- Supports the upper run of a 40 mm wide conveyor belt, which carries crates of 5 kg on two parallel lanes. One design must serve both lanes, turned end for end.
- Datum: the lane's middle lengthwise, and the belt's underside.
- Drums 84 mm across stand at ±1,230 mm. One of them moves 12 mm each way to tension the belt.
- At both ends the beam fits between two upright plates, 50 mm apart. Each plate has M5 screws at 1,120 and 1,155 mm from the middle.
- Three stands hold the outer side by M5 screws at 0 and ±610 mm.
- All screws lie 15.2 mm below the belt's underside.
- The belt returns 84 mm below its upper run.
- Plugs close both ends of the beam. Their heads stand out 3 mm.
- Half a crate's weight, 25 N, rolls along each beam. Damp air.
- 120 beams a year.

The belt needs a smooth, straight bed that doesn't rust, so I choose 6063-T6 hollow section. It is bought as stock and sawn.

The section is 50 mm wide, to fill the space between the plates, and 30 mm high. With the screws at mid-height, its top then lies 0.2 mm under the belt. The belt weighs about 0.9 N a metre, and would need a pull of over 3,000 N to run free over that gap, so even an empty belt slides on the beam. It presses on it with only about 2 N; a loaded one is carried. Between stands 610 mm apart, 25 N bends the beam by less than 0.03 mm. The 3 mm wall is more than that load needs; it is also the thickest that the rivet nuts grip.

At 2,342 mm long, the beam stays 5 mm clear of a drum that has moved 12 mm inward, and its plug 2 mm. The other end is cut to match, so the beam can be turned round for the second lane.

M5 rivet nuts replace nuts that nobody could reach inside: four on the inner side, seven on the outer. They are countersunk, so the plates lie flat.

CAD program (OpenSCAD, mm):

```openscad
// Conveyor beam. The origin is the middle of its length and section, 15.2 mm below the belt's underside; y runs along the lane, z up, and +x is the outer side.

$fn = 96;

LENGTH = 2740;
MIDDLE = LENGTH / 2;
LANE_W = 50;
SHAFT_Y = 140;
DRUM_D = 84;
IDLER_Y = 2600;
BEAM_H = 30;
BEAM_WALL = 3;
STANDS_Y = [760, MIDDLE, 1980];
BEAM_SCREWS = [75, 110];
TAKE_UP = 12;
RIVET_NUT = [7, 7.9];  // M5, countersunk: hole, head
BEAM_Y = [SHAFT_Y + DRUM_D / 2 + TAKE_UP + 5, IDLER_Y - DRUM_D / 2 - TAKE_UP - 5];
BEAM_ENDS_Y = [for (a = BEAM_SCREWS) each [SHAFT_Y + a, IDLER_Y - a]];
eps = 0.01;

module rounded(width, height, radius) {
    offset(r = radius)
        square([width - 2 * radius, height - 2 * radius], center = true);
}

// Hollow section with rounded corners, along y.
module box_tube(w, h, wall, start, end) {
    translate([0, end, 0])
        rotate([90, 0, 0])
            linear_extrude(end - start)
                difference() {
                    rounded(w, h, 2 * wall);
                    rounded(w - 2 * wall, h - 2 * wall, wall);
                }
}

// Countersunk hole for a rivet nut, down along -z from the origin.
module nut_hole() {
    hole = RIVET_NUT[0];
    head = RIVET_NUT[1];
    sink = (head - hole) / 2;
    translate([0, 0, -5])
        cylinder(d = hole, h = 5 + eps);
    translate([0, 0, -sink])
        cylinder(r1 = hole / 2, r2 = head / 2 + eps, h = sink + eps);
}

module nut_holes(side, ys) {
    for (y = ys)
        translate([side * LANE_W / 2, y - MIDDLE, 0])
            rotate([0, side * 90, 0])
                nut_hole();
}

difference() {
    box_tube(LANE_W, BEAM_H, BEAM_WALL, BEAM_Y[0] - MIDDLE, BEAM_Y[1] - MIDDLE);
    nut_holes(-1, BEAM_ENDS_Y);
    nut_holes(1, concat(BEAM_ENDS_Y, STANDS_Y));
}
```
